Two slots in a robot's column are each shut by a thin steel tape, which travels with the carriage and turns back at both ends of the column. Design the roller it turns on.

The tape is stainless spring steel, 13 mm wide and 0.05 thick, and moves at up to 0.5 m/s. The roller turns on a fixed 6 mm steel dowel. The dowel's axis is 17 mm from the column's end plate and 18 mm behind its front face. The tape should run close behind that face, but at least 2 mm clear of it.

Sideways the roller sits between a block and the column's wall, 14.2 mm apart, with the tape's middle 7.2 mm from the block. There is no room for bearings with flanges, and grease is unwelcome near samples. Forty rollers a year.

Acetal runs dry on a steel dowel, so the roller needs neither grease nor a bearing. It is a plain ring, turned, bored and parted off.

The diameter is a matter of bending the tape gently. At 29 mm the tape's surface sees about 200,000 x 0.05 / 29 = 345 MPa at each turn, moderate for spring steel. This size also puts the tape 3.5 mm behind the column's face and leaves 2.5 mm to the end plate.

The bore is 6.1 mm, a free running fit. At 0.5 m/s the roller turns at 330 rpm.

It is 13.4 mm long, 0.4 more than the tape's width, with 0.8 mm of play in its space. The block and the wall keep the roller in place, so it has no flanges or retaining ring.

The part in FreeCAD (millimetres):

```python
"""Tape roller. Each slot is shut by a steel tape that runs over two of these. It turns on a dowel, between its block and the column's wall"""

import FreeCAD as App
import Part
from FreeCAD import Vector

TAPE_W = 13
ROLLER_D = 29

outside = ROLLER_D
bore = 6.1
length = TAPE_W + 0.4

piece = Part.makeCylinder(outside / 2, length)
piece = piece.cut(Part.makeCylinder(bore / 2, length))

result = piece
Part.show(result)
```
